Please design the shaft that joins a tilting frame to its left bearing head; 12 a year.

Datum: the face toward the frame; + runs into the head.

- Frame: bore 140, 2 mm shim. Twelve M12 from the frame on a 176 circle, two 10 mm dowels, loose in the frame's 10.5 holes. Leave about 0.1 mm for truing.
- Head: bore 162 from 70 to 80, then 138. The bearings, and the shaft with them, float 1 mm each way in it.
- Bearings: bore 100, from 88 to 146, pressed together by a nut.
- Motor hub: bore 100, from 146 to 223, 200 N m, on a 16 mm key 45 long. M95 x 2 locknut behind it, 20 long.
- Encoder hub: bore 70, from 258 to 282.
- Slip ring: body 48 across, inside the shaft from the far end at 330; pilot 52 x 20 in a seat 22 deep, two M6 set screws. Its cables leave toward the frame.

Inside the frame, four M6 posts on a 116 circle carry a cover, and two M4 posts, 29 apart and 50 below the axis, carry the clips of the slip ring's cables. Weight on the frame's face: 3.6 kN.

Every seat must run true to the others, so this is one piece, turned from quenched and tempered 42CrMo4 bar with the bearing seat ground to 100 js5.

The slip ring asks for a 50 mm bore. Strength allows it: 3.6 kN at 100 mm on 100/50 makes 4 MPa. Toward the frame the bore opens to 90 for a length of 85, so the cables can turn.

Beyond the flange the seats step down, so everything slides on from the motor's end:

- A 139.84 spigot, 22 long, with 0.16 play for truing and threads for the posts of cover and clips.
- A 200 x 24 flange, tapped M12 right through.
- A 160 neck, 1 mm clear of the 162 bore and 2 mm short of the step behind it, of which the float can take 1.
- A 114 shoulder for the inner ring.
- The 100 seat, eased by 0.04 under the motor hub.
- A relief, the M95 thread, an 80 collar and a 70 tail.

The keyway, 6 deep, is closed at both ends.

The part in CadQuery (millimetres):

```python
"""Left stub shaft. z = 0 is the bearings' face toward the motor, 146 mm beyond the brief's datum, which is the flange's face toward the frame; +z runs into the head."""

import math
import cadquery as cq

COLUMN_X = 705
COLUMN_T = 156
BEARING_D = 100
BEARING_B = 24
INNER_SHOULDER_D = 114
SLIP_FIT = 0.04  # comes off a shaft or spigot
SPIGOT_PLAY = 0.16  # in the frame's milled bore
SEAT_SHIM_T = 2
NECK_D = 160
LIP_T = 8
LABYRINTH_H = 10
LABYRINTH_GAP = 2
FLANGE_D, FLANGE_T = 200, 24
HUB_SEAT = 27
KEY_W, KEY_H, KEY_L, KEY_DEPTH, KEY_Z = 16, 10, 45, 6, 29  # DIN 6885 A, of a smaller section than a solid shaft takes
NUT_THREAD = 95
NUT_H = 20
RELIEF_D = 92
RELIEF_W = 4
COLLAR_D, TAIL_D, BORE_D = 80, 70, 50
END_TURNS = 10
END_PLATE_T = 23
RING_L = 24
RING_COLLAR = 2
RING_PILOT_D = 52
RING_SEAT = 22
RING_SET_Z = 6
POST_PAST = 5
CLIP_LEG = 8

STACK = 50
SPREAD = 10  # between the two bearings
STACK_END = HUB_SEAT + STACK
DECK = STACK_END + END_TURNS + END_PLATE_T  # outer face of the end plate
COLLAR_END = DECK + 2
SHOULDER = -2 * BEARING_B - SPREAD
MOUTH = SHOULDER - LIP_T - LABYRINTH_H

LONG_POST = 105
ENCODER_TAIL = LONG_POST - POST_PAST - RING_L - RING_COLLAR  # of a shaft beyond the end plate
HEAD_IN, HEAD_OUT = MOUTH, MOUTH + COLUMN_T
HEAD_MID = (HEAD_IN + HEAD_OUT) / 2
JOINT_X = COLUMN_X - HEAD_MID
FRAME_X = 552
BOSS_H = 3
SPIGOT_D, SPIGOT_L, HUB_PCD, SHAFT_CUP_D, SHAFT_CUP_L = 140, 22, 176, 90, 85
CAP_PCD = 116
FRAME_CABLE_D = 7
CLIP_Y = 26
STUB_CLIP_Z = -50
HUB_X = FRAME_X + BOSS_H
COARSE = {4: 0.7, 6: 1}
LEAD_IN = 0.5
DOWEL_D = 10


def stepped(outside, inside, edge):
    """Half section of a turned piece. outside, inside: z, diameter, z, diameter, ..., z, with z rising. Outer corners are chamfered."""
    def run(steps):
        return [(steps[k] / 2, steps[k + way]) for k in range(1, len(steps), 2) for way in (-1, 1)]
    corners, points = [cq.Vector(*p) for p in run(outside) + run(inside)[::-1]], []
    for a, b, c in zip(corners[-1:] + corners[:-1], corners, corners[1:] + corners[:1]):
        cut = min(edge, 0.45 * (b - a).Length, 0.45 * (c - b).Length)
        if (b - a).cross(c - b).z > 0 and cut > 0.2:
            points += [b + (a - b).normalized() * cut, b + (c - b).normalized() * cut]
        else:
            points.append(b)
    return [(round(p.x, 4), round(p.y, 4)) for p in points]


def turned(points):
    return cq.Workplane("XZ").polyline(points).close().revolve(360, (0, 0, 0), (0, 1, 0))


def polar(r, angle):
    return r * math.cos(math.radians(angle)), r * math.sin(math.radians(angle))


def ring(pcd, count, start=0):
    return [polar(pcd / 2, start + 360 * k / count) for k in range(count)]


def drill_point(d):
    return d / 2 / math.tan(math.radians(59))


def tapped(d, depth):
    """Blind tapped hole that runs up from z = 0. Threads are drawn at the major diameter."""
    core = round(d - COARSE[d] + 0.01, 1)
    drilled = depth + 2.5 * COARSE[d]
    return turned([(0, 0), (d / 2, 0), (d / 2, depth), (core / 2, depth), (core / 2, drilled), (0, drilled + drill_point(core))])


def reamed(d, depth):
    """Blind reamed hole with a lead-in, that runs up from z = 0."""
    drilled = depth + 1.5
    return turned([(0, 0), (d / 2 + LEAD_IN, 0), (d / 2, LEAD_IN), (d / 2, drilled), (0, drilled + drill_point(d - 0.2))])


def placed(hole, z, spots):
    return cq.Workplane("XY", origin=(0, 0, z)).pushPoints(spots).eachpoint(lambda at: hole.val().moved(at), True)


HUB_SCREWS, HUB_DOWELS = ring(HUB_PCD, 12, 15), ring(HUB_PCD, 2, 30)
CLIP_SCREW_X = FRAME_CABLE_D / 2 + CLIP_LEG
CLIP_SCREWS = [s * (CLIP_Y - CLIP_SCREW_X) for s in (-1, 1)]
CAP_SCREWS = ring(CAP_PCD, 4)

STUB_FACE = HUB_X + SEAT_SHIM_T - JOINT_X
STUB_START = STUB_FACE - SPIGOT_L
STUB_CLIP_SPOTS = [(x, STUB_CLIP_Z) for x in CLIP_SCREWS]
END = DECK + ENCODER_TAIL
RELIEF = STACK_END - 2

# From the neck to the end: bearing seat, hub seat, relief, locknut thread, collar and tail.
shaft_steps = [NECK_D, SHOULDER - LIP_T - LABYRINTH_GAP, INNER_SHOULDER_D, SHOULDER, BEARING_D, -1, BEARING_D - SLIP_FIT, RELIEF, RELIEF_D, RELIEF + RELIEF_W,
               NUT_THREAD, STACK_END + NUT_H, COLLAR_D, COLLAR_END, TAIL_D - SLIP_FIT, END]
bore_steps = [BORE_D, END - RING_SEAT, RING_PILOT_D, END]

shaft = turned(stepped([STUB_START, SPIGOT_D - SPIGOT_PLAY, STUB_FACE, FLANGE_D, STUB_FACE + FLANGE_T, *shaft_steps],
                       [STUB_START, SHAFT_CUP_D, STUB_START + SHAFT_CUP_L, *bore_steps], 1))

key_seat = cq.Plane(origin=(BEARING_D / 2 - KEY_DEPTH, 0, KEY_Z), xDir=(0, 0, 1), normal=(1, 0, 0))
shaft = shaft.cut(cq.Workplane(key_seat).slot2D(KEY_L, KEY_W).extrude(KEY_H))

shaft = (
    shaft
    .cut(cq.Workplane("XY", origin=(0, 0, STUB_FACE)).pushPoints(HUB_SCREWS).circle(12 / 2).extrude(FLANGE_T))
    .cut(placed(reamed(DOWEL_D, 15), STUB_FACE, HUB_DOWELS))
    .cut(placed(tapped(6, 12), STUB_START, CAP_SCREWS))
    .cut(placed(tapped(4, 10), STUB_START, STUB_CLIP_SPOTS))
)

for angle in (120, 240):
    ring_set = cq.Plane(origin=(*polar(TAIL_D / 2, angle), END - RING_SET_Z), xDir=(0, 0, 1), normal=(*polar(1, angle), 0))
    shaft = shaft.cut(cq.Workplane(ring_set).circle(6 / 2).extrude(-((TAIL_D - RING_PILOT_D) / 2 + 0.5)))

result = shaft
```
